Background: an overhead stirrer's spindle must drive a loose stirrer shaft that is plugged in from below, blind and at any angle.

- The spindle's end is 7.98 mm across and 5.5 mm long, with a flat 3 mm from its axis.
- The stirrer shaft has radial pins. The drive must reach between them on a circle of 19 mm, standing 4.5 mm below the spindle's end.
- Torque is 0.125 N m, with peaks of 0.27 N m, at 800 rpm.
- All of it turns in a room 34 mm across, whose ceiling is 6 mm above the spindle's end.
- It must come off for service with a key through a 3 mm side hole, level with the middle of the spindle's end.
- Solvent vapour reaches it.
- 200 are needed a year.

I make a disc that carries three upright pins, 120° apart, which drop between the shaft's radial pins. At peak, each takes 0.27 / (3 x 0.0095) = 9.5 N, or 28 N if one carries it all. That suits pressed 3 mm dowels.

The disc is turned from 316 bar because of the vapour. At 26 mm across it clears the room by 4 mm all round and leaves 2 mm of metal outside the pins. Its 5.5 mm thickness matches the spindle's end and leaves 0.5 mm to the ceiling.

The holes are reamed to 2.98 mm right through in a jig. An M3 set screw at mid-height presses on the spindle's flat, midway between two pins. At peak the flat pushes on the edge of the screw's tip, about 1 mm off its middle, with 0.27 / 0.001 = 270 N.

CAD program (build123d, mm):

```python
"""Drive dog. Its three upright pins drop between the radial pins of the stirrer shaft"""

import math
from build123d import *

SPINDLE_END = 8
DOG_D = 26
DOG_T = 5.5
DOG_PCD = 19
PRESS = {2: 1.98, 2.5: 2.48, 3: 2.98, 4: 3.97, 5: 4.97, 5.5: 5.48, 8: 7.97}  # reamed holes for m6 pins
DOWN = (Align.CENTER, Align.CENTER, Align.MAX)


def polar(r, bearing, z=0):
    return Vector(r * math.cos(math.radians(bearing)), r * math.sin(math.radians(bearing)), z)


def way(bearing, climb=0):
    return polar(math.cos(math.radians(climb)), bearing, math.sin(math.radians(climb)))


def facing(point, direction, across=None):
    """A place at a point, with its +z along a direction."""
    return Location(Plane(origin=Vector(point), z_dir=Vector(direction), x_dir=across))


def radial(r, bearing, z):
    return facing(polar(r, bearing, z), way(bearing))


def lathe_section(*points):
    """Half of a round piece's section, from (diameter, z); a third number breaks that corner, or rounds it if negative."""
    with BuildSketch() as section:
        Polygon(*[(p[0] / 2, p[1]) for p in points], align=None)
        for d, z, size in (p for p in points if len(p) == 3):
            corner = section.vertices().sort_by_distance((d / 2, z, 0))[0]
            chamfer(corner, size) if size > 0 else fillet(corner, -size)
    return Plane.XZ * section.sketch


def hole(d, depth, *places, point=False):
    with Locations(*places):
        Cylinder(d / 2, depth, align=DOWN, mode=Mode.SUBTRACT)
        if point:
            with Locations((0, 0, -depth)):
                Cone(0, d / 2, 0.3 * d, align=DOWN, mode=Mode.SUBTRACT)


DOG_PINS = [polar(DOG_PCD / 2, 60 + 120 * k) for k in range(3)]

with BuildPart() as dog:
    revolve(lathe_section((SPINDLE_END, 0), (DOG_D, 0, 0.3), (DOG_D, DOG_T, 0.3), (SPINDLE_END, DOG_T, 0.3)), Axis.Z)
    hole(PRESS[3], DOG_T, *[(p.X, p.Y, DOG_T) for p in DOG_PINS])
    hole(3, DOG_D / 2 - 2, radial(DOG_D / 2, 0, DOG_T / 2))

result = dog.part
```
